Electricians must not push a wire into the space meant for the comb busbar. This part keeps the two apart at the mouth of each breaker terminal. X runs forward from the rail face, Y inwards from the case's end, widths are about the middle.

The mouth in the 1 mm end wall is 9.6 mm wide, from X 6.7 to 17, and opens in front into the wire mouth, which is 11.6 mm wide and runs to X 30. Behind it, the copper terminal bar ends at Y 3.7; it fills X 14.5 to 16.0. Comb pins, 4 or 5 mm wide and 1.5 mm thick, go in directly behind the bar, wires in front of it. Ribs of the case leave a seat from X 6.05 to 16.05, 11.4 mm wide. Hot gas passes over the inner face of the seat's rear part to vents behind it, and must not reach the mouth. A hexagon key of 0.9 mm, leaning 8° forward, has to get through at X 9.05 to set the breaker. Two million a year.

I close the mouth with a moulded PA6 plate and leave open only what the comb and the key need. The plate is 9.9 x 11.2 mm and drops between the case's ribs with 0.05 to 0.1 mm play. It lies between the end wall and the end of the bar, so it needs no fastening.

The comb's slot is 5.6 x 1.8 mm, from X 12.7 to 14.5. Pins 5 mm wide pass, and they arrive flat against the back of the bar.

In front of the slot a crossbar stands exactly under the bar, from X 14.5 to 16.0. A wire or pin sliding along it meets no step and stays on the side of the bar where it went in. It reaches out into the mouth to Y 0.5, with its front tapered by 10° to lead wires in; the side towards the slot is straight.

The slot itself cannot keep out thin wires. It has to pass pins 1.5 mm thick, and solid wires of 1 and 1.5 mm² are only 1.1 and 1.4 mm thick. At 1.8 mm it also lets in solid wires of 2.5 mm², which are 1.78 mm thick. The marking at the terminal and the instructions must therefore show that wires go in front of the bar.

The rest of the plate, 1.35 mm thick, shuts off the gas. A rib at its rear edge narrows the 1.3 mm between plate and end wall to 0.2 mm, and the gas, pressing the plate outwards, shuts that too. A 1.3 mm hole lets the key through; lacquer must then close it in every guard, or gas would leak there.

The part in build123d (millimetres):

```python
"""Terminal guard. Parts comb and wire, and shuts the mouth off from the gas duct.

Z here is the brief's Y, inwards from the case's end; Y here runs across the width."""

from build123d import *

slope = 0.6
comb_mouth = (6.7, 17, 4.8)
guard_x, crossbar_x, guard_w = 6.1, 11.9, 11.2
bar_x = 15.25
bar_t = 1.5
bar_end = 3.7
comb_gap = 1.8
comb_w = 5.6
bar_back, bar_face = bar_x - bar_t / 2, bar_x + bar_t / 2
track = (1.2, 2.2)
track_rib = (2.3, 3.5)
key_hole_x = 9.05


def outline(*points, r=0):
    with BuildSketch() as s:
        Polygon(*points, align=None)
        if r:
            fillet(s.vertices(), r)
    return s.sketch


def rect(x0, y0, x1, y1, r=0):
    return outline((x0, y0), (x1, y0), (x1, y1), (x0, y1), r=r)


def pad(sketches, z0, z1, mode=Mode.ADD, angle=slope):
    """Extrudes from z0 to z1, narrowing by the mould's draft."""
    start = Plane((0, 0, z0), z_dir=(0, 0, z1 - z0))
    prisms = [Solid.extrude(Pos(0, 0, z0) * f, (0, 0, z1 - z0)) for s in sketches for f in s.faces()]
    add([p.draft(p.faces() - p.faces().filter_by(Plane.XY), start, angle) if angle else p for p in prisms], mode=mode)


def pocket(sketches, z0, z1, angle=slope):
    pad(sketches, z0, z1, Mode.SUBTRACT, angle)


w, top = guard_w / 2, bar_end - 0.05
with BuildPart() as p:
    pad(rect(guard_x, -w, bar_face, w), top, track_rib[0], angle=0)
    pad([rect(guard_x, -w, guard_x + 0.8, w), rect(crossbar_x, -w, bar_face, w)], top, track[0], angle=0)
    pad(rect(crossbar_x, 0.1 - comb_mouth[2], bar_face, comb_mouth[2] - 0.1), track[0], 0.5, angle=10)
    pocket(rect(bar_back - comb_gap, -comb_w / 2, bar_back, comb_w / 2), 0, top, 0)
    with Locations((key_hole_x, 0)):  # for the calibration key
        Hole(0.65)

result = p.part
```
